Design the top plate of a riser that carries a heavy robot arm. One per machine, 100 a year.

Datum is the arm's upright axis at the plate's top face. The arm's iron base sits on that face and is held by eight M24 × 80 bolts on a radius of 455, in pairs 10° to either side of each diagonal. The bolts reach 42 mm below the face. Two locating pins with 12 mm shanks stand on a radius of 465, at 45° and 225°.

Four solid posts, 50 × 50, are welded underneath at x = ±372 and y = ±365. The robot's cables hang in a loop through the middle and swing as the arm turns. They need a clear opening of at least 550 mm.

The worst tilt from the arm is 49 kN·m. There is no access for nuts below.

The tilt puts about 27 kN on the worst bolt: 4 × 49 kN·m / (8 × 0.91 m). With no room for nuts, the plate has to hold the threads.

It is S235, cut from 50 mm plate with its 580 mm opening and then skimmed to 48, so that the base gets a flat seat. The M24 threads run right through and give the bolts 42 mm of engagement, enough for mild steel.

At 820 mm square the plate covers the posts and leaves 120 mm of metal beside the opening at its narrowest. Bolts, pins and posts all crowd into the corners, but every hole stays clear of the posts. The two pin holes are reamed to 12 right through.

CAD program (build123d, mm):

```python
"""Riser plate. The origin is on the arm's axis at the plate's underside; the top face, which is the brief's datum, is at z = 48."""

import math
from functools import cache
from typing import NamedTuple
from build123d import *

X, Y, Z = Vector(1, 0, 0), Vector(0, 1, 0), Vector(0, 0, 1)
CUT = Mode.SUBTRACT
PITCH = {3: 0.5, 4: 0.7, 5: 0.8, 6: 1, 8: 1.25, 10: 1.5, 12: 1.75, 16: 2, 20: 2.5, 24: 3}
TAP_DRILL = {3: 2.5, 4: 3.3, 5: 4.2, 6: 5, 8: 6.8, 10: 8.5, 12: 10.2, 16: 14, 20: 17.5, 24: 21}
LEAD_IN = 0.5
SKIM = 2  # milled off the rolled and welded faces that carry the arm


class Holes(NamedTuple):
    """Like holes: their mouths, the way out of the metal, and a counterbore if they have one."""
    at: list
    way: Vector
    d: float
    depth: float
    kind: str = "drill"  # drill, ream, tap (blind) or nut (tapped right through)
    head: float = 0
    sink: float = 0


class Seat(NamedTuple):
    """A round cut: a bore of that depth, or a face (depth 0) under the stock that stands above it."""
    at: Vector
    way: Vector
    d: float
    depth: float
    above: float = 0
    cored: float = 0  # the hole that is there before
    fit: bool = False


class Flat(NamedTuple):
    """An oblong cut with round corners, long in the direction along."""
    at: Vector
    way: Vector
    along: Vector
    long: float
    wide: float
    depth: float
    above: float = 0
    corner: float = 11


class Sheet(NamedTuple):
    """A flat with its holes (x, y, d), windows (x, y, wide, long, corner) and flanges, bent on a radius of 1.5 t."""
    t: float
    outline: list
    holes: tuple = ()
    windows: tuple = ()
    flanges: tuple = ()


def plane(at, way, along=None):
    way = Vector(way).normalized()
    along = Vector(along) if along is not None else Y if abs(way.X) > 0.9 else X
    return Plane(at, x_dir=along - way * along.dot(way), z_dir=way)


def place(at, way, along=None):
    return plane(at, way, along).location


def polar(radius, angle):
    return radius * math.cos(math.radians(angle)), radius * math.sin(math.radians(angle))


def corners(wide, long):
    return [(-wide / 2, -long / 2), (wide / 2, -long / 2), (wide / 2, long / 2), (-wide / 2, long / 2)]


def tapped(at, way, m, depth, through=False):
    return Holes(at, way, m, depth, "nut" if through else "tap")


def rod(at, way, d, long):
    return Solid.make_cylinder(d / 2, long, plane(at, way))


def flat_face(points, on=Plane.XY, corner=0):
    face = Face(Wire.make_polygon([on.from_local_coords(p) for p in points]))
    return face.fillet_2d(corner, face.vertices()) if corner else face


def spun(profile, at=(0, 0, 0), way=Z):
    """The solid of a profile of (radius, height)."""
    return Solid.revolve(flat_face(profile, Plane.XZ), 360, Axis.Z).moved(place(at, way))


def cutter(f):
    """The solids that a feature takes away."""
    if isinstance(f, Seat):
        r, edge = f.d / 2, LEAD_IN * f.fit
        mouth = [(r, -edge), (r + edge, 0)] if edge else []
        return [spun([(0, -f.depth), (r, -f.depth), *mouth, (r + edge, f.above + 1), (0, f.above + 1)], f.at, f.way)]
    if isinstance(f, Flat):
        return [Solid.extrude(flat_face(corners(f.long, f.wide), plane(f.at - f.way * f.depth, f.way, f.along), f.corner), f.way * (f.depth + f.above + 1))]
    steps = [(f.head / 2, 0), (f.head / 2, -f.sink), (f.d / 2, -f.sink)] if f.head else [(f.d / 2, 0)]
    steps.append((f.d / 2, -f.depth))
    if f.kind == "tap":
        steps += [(TAP_DRILL[f.d] / 2, -f.depth), (TAP_DRILL[f.d] / 2, -f.depth - 3 * PITCH[f.d])]
    return [spun([(0, 0), *steps, (0, steps[-1][1])], p, f.way) for p in f.at]


def machine(*features):
    """Cuts faces, seats and holes from the piece that is being built."""
    add([solid for f in features for solid in cutter(f)], mode=CUT)


def flange_outline(f):
    long = math.dist(f.a, f.b)
    return f.outline or [(0, 0), (long, 0), (long, f.high), (0, f.high)]


def flange_plane(sheet, f):
    """The outer face of a flange: x along the bend, y away from it, z outward."""
    a, along = Vector(*f.a), (Vector(*f.b) - Vector(*f.a)).normalized()
    out, bend, (c, s) = along.cross(Z), 2.5 * sheet.t, polar(1, f.angle)
    return Plane(a + out * (bend * s) + Z * (bend * (1 - c)), x_dir=along, z_dir=out * s - Z * c)


def fold(sheet):
    """Adds a sheet with its flanges to the piece that is being built."""
    extrude(flat_face(sheet.outline), sheet.t, dir=Z)
    for f in sheet.flanges:
        a, b, face = Vector(*f.a), Vector(*f.b), flange_plane(sheet, f)
        edge = Face(Wire.make_polygon([a, b, b + Z * sheet.t, a + Z * sheet.t]))
        add(Solid.revolve(edge, f.angle, Axis(a + Z * 2.5 * sheet.t, a - b)))
        extrude(flat_face(flange_outline(f), face), sheet.t, dir=-face.z_dir)
        for u, v, d in f.holes:
            add(rod(face.from_local_coords((u, v)), -face.z_dir, d, sheet.t), mode=CUT)
        for u, v, wide, long, corner in f.windows:
            extrude(flat_face([(u + x, v + y) for x, y in corners(wide, long)], face, corner), sheet.t, dir=-face.z_dir, mode=CUT)
    if sheet.holes:
        add([rod((x, y, 0), Z, d, sheet.t) for x, y, d in sheet.holes], mode=CUT)
    for x, y, wide, long, corner in sheet.windows:
        extrude(flat_face(corners(wide, long), Plane((x, y, 0)), corner), sheet.t, dir=Z, mode=CUT)


RISER = 820
RISER_T = 50 - SKIM
BASE_BOLTS = [Vector(*polar(455, 45 + 90 * k + side)) for k in range(4) for side in (-10, 10)]
BASE_PINS = [Vector(*polar(465, angle)) for angle in (45, 225)]
LOCATOR_SHANK = 12
RISER_PLATE = Sheet(RISER_T + SKIM, corners(RISER, RISER), [(0, 0, 580)])  # the cables' loop for axis 1 hangs through the opening
RISER_HOLES = [tapped([p + Z * RISER_T for p in BASE_BOLTS], Z, 24, RISER_T, True), Holes([p + Z * RISER_T for p in BASE_PINS], Z, LOCATOR_SHANK, RISER_T, "ream")]


@cache
def make_riser_plate():
    with BuildPart() as plate:
        fold(RISER_PLATE._replace(t=RISER_T))
        machine(*RISER_HOLES)
    return plate.part


result = make_riser_plate()
```
